A power button passes the user's finger force to a switch under the curved cover of a household robot. It must stay captive in any position, and a knock must not crush the switch.

Datum: top of the circuit board on the switch's axis, z up; mm.

- Switch: 6 x 6 body; plunger 3.5 across with its top at z 5; 3.5 N, stroke 0.25.
- Cover: round hole about 15.1 across at the surface. A flat stop 18 across faces the board at z 12. A slot 2.0 wide at the hole's rear edge rises 2.3 above the stop.
- Cover's surface: z 18.3 on the axis, falling forward at 10.2°.
- The board round the switch is free for contact 6 to 8 from the axis, in front and behind.
- Fitted from below, before the board. Indoor use, damp hands.
- Yearly need: 50,000.

Because the surface slopes, the button's face must slope too, and the button must not turn. A 1.6 mm key in the cover's slot sees to that.

It is a hollow ABS cap, moulded and parted at its flange. The flange is 17.6 mm across and lies 0.3 mm under the stop, so the cap cannot fall out and does not preload the switch. The cap runs with about 0.25 mm a side in the hole, and its face stands 0.2 mm proud.

A central stem rests on the plunger at z 5. It is cored with a 2 mm hole to keep the plastic thin. Two legs end 0.4 mm above the board. A centred press moves 0.25 mm and does not reach them. A hard knock reaches the board 0.15 mm beyond the switch's stroke. With a gap of 0.9 mm it would be 0.65 mm, and the switch would be crushed before the legs help. The switch still takes the first of a knock: before the mould is cut, a knock test must show that it stands the 0.15 mm, and until then this need is not shown to be met. A press 4 mm off the axis, toward a leg, still closes the switch, at about 6 N.

The power sign is sunk 0.3 mm into the 1.5 mm top.

The part in CadQuery (millimetres):

```python
"""Button. A cap that lies on the tactile switch's plunger, captive under the cover by its flange; z = 0 is the panel board's top."""

from math import radians, sqrt, tan
import cadquery as cq

RIB_DRAFT = 0.6
HEIGHT = 92
DOME_R = 300  # the crown is part of a sphere
DOME_Z = HEIGHT - DOME_R
BUTTON_Y, BUTTON_D, BUTTON_PROUD, BUTTON_WALL = 53, 14.6, 0.2, 1.3
BUTTON_STOP_Z = 81
BUTTON_FLANGE_D = 17.6
BUTTON_KEY = 1.6
BUTTON_PLAY = 0.3
BUTTON_LEG_GAP = 0.4  # 0.15 more than the switch's stroke
BOARD_T = 1.6
PANEL_Z = 67.4
PANEL_TOP = PANEL_Z + BOARD_T
SWITCH_H = 5
PLUNGER_D = 3.5


def lean(height, angle=RIB_DRAFT):
    return abs(height) * tan(radians(angle))


def dome_z(x, y):
    return DOME_Z + sqrt(DOME_R**2 - x * x - y * y)


def peg(x, y, d, wide, narrow, angle=RIB_DRAFT):
    """A round boss or core of diameter d at z = narrow that thickens toward z = wide."""
    cone = cq.Solid.makeCone(
        d / 2 + lean(narrow - wide, angle),
        d / 2,
        abs(narrow - wide),
        cq.Vector(x, y, wide),
        cq.Vector(0, 0, narrow - wide),
    )
    return cq.Workplane(obj=cone)


def rod(x, y, d, low, high):
    return cq.Workplane("XY", origin=(x, y, low)).circle(d / 2).extrude(high - low)


def slab(x0, x1, y0, y1, wide, narrow, angle=RIB_DRAFT):
    """A rib or pocket that spans x0 to x1 and y0 to y1 at z = wide and tapers toward z = narrow."""
    width, depth = abs(x1 - x0), abs(y1 - y0)
    inset = lean(narrow - wide, angle)
    return (
        cq.Workplane("XY", origin=((x0 + x1) / 2, (y0 + y1) / 2, wide))
        .rect(width, depth)
        .workplane(offset=narrow - wide)
        .rect(width - 2 * inset, depth - 2 * inset)
        .loft(ruled=True)
    )


def button_face():
    return cq.Plane(
        origin=(0, 0, dome_z(0, BUTTON_Y) + BUTTON_PROUD - PANEL_TOP),
        xDir=(1, 0, 0),
        normal=(0, BUTTON_Y, dome_z(0, BUTTON_Y) - DOME_Z),
    )


def open_ring(workplane, inset):
    """The power sign's broken ring, drawn smaller by inset on every side."""
    outer, inner, gap = 4.1 - inset, 3.2 + inset, 1.7 + inset
    outer_y, inner_y = sqrt(outer**2 - gap**2), sqrt(inner**2 - gap**2)
    return (
        workplane.moveTo(gap, outer_y)
        .threePointArc((0, -outer), (-gap, outer_y))
        .lineTo(-gap, inner_y)
        .threePointArc((0, -inner), (gap, inner_y))
        .close()
    )


stop, face = BUTTON_STOP_Z - BUTTON_PLAY - PANEL_TOP, button_face()
stem = peg(0, 0, PLUNGER_D + 1.2, stop + 11, SWITCH_H)
hollow = (
    peg(0, 0, BUTTON_D - 2 * BUTTON_WALL - 0.3, stop - 2, stop + 10)
    .cut(cq.Workplane(face).workplane(offset=-BUTTON_WALL - 0.2).circle(BUTTON_D).extrude(10))
    .cut(stem)
)
button = (
    peg(0, 0, BUTTON_D - 0.1, stop - 1, stop + 10)
    .cut(cq.Workplane(face).circle(BUTTON_D).extrude(10))
    .faces(">Z")
    .edges()
    .fillet(0.5)
    .union(rod(0, 0, BUTTON_FLANGE_D, stop - 1.2, stop))
    .union(
        cq.Workplane("XY", origin=(0, -BUTTON_D / 2, stop)).box(
            BUTTON_KEY, 2.4, 1.8, centered=(True, True, False)
        )
    )
    .cut(hollow)
    .union(stem.intersect(rod(0, 0, BUTTON_D, 0, stop)))
    .cut(peg(0, 0, 2, SWITCH_H - 1, stop + 4.8))
)
for side in (1, -1):  # legs that land on the board if the cap is knocked past the switch's stroke
    button = button.union(
        slab(-1.6, 1.6, side * (BUTTON_D / 2 - 1), side * (BUTTON_D / 2 + 0.6), stop - 1, BUTTON_LEG_GAP)
    )

# the power sign, sunk in the face
inset = lean(0.3, 40)
ring = open_ring(open_ring(cq.Workplane(face), 0).workplane(offset=-0.3), inset).loft(ruled=True)
bar = (
    cq.Workplane(face)
    .center(0, 3)
    .slot2D(4.8, 0.9, 90)
    .workplane(offset=-0.3)
    .slot2D(4.8 - 2 * inset, 0.9 - 2 * inset, 90)
    .loft(ruled=True)
)

result = button.cut(ring).cut(bar)
```
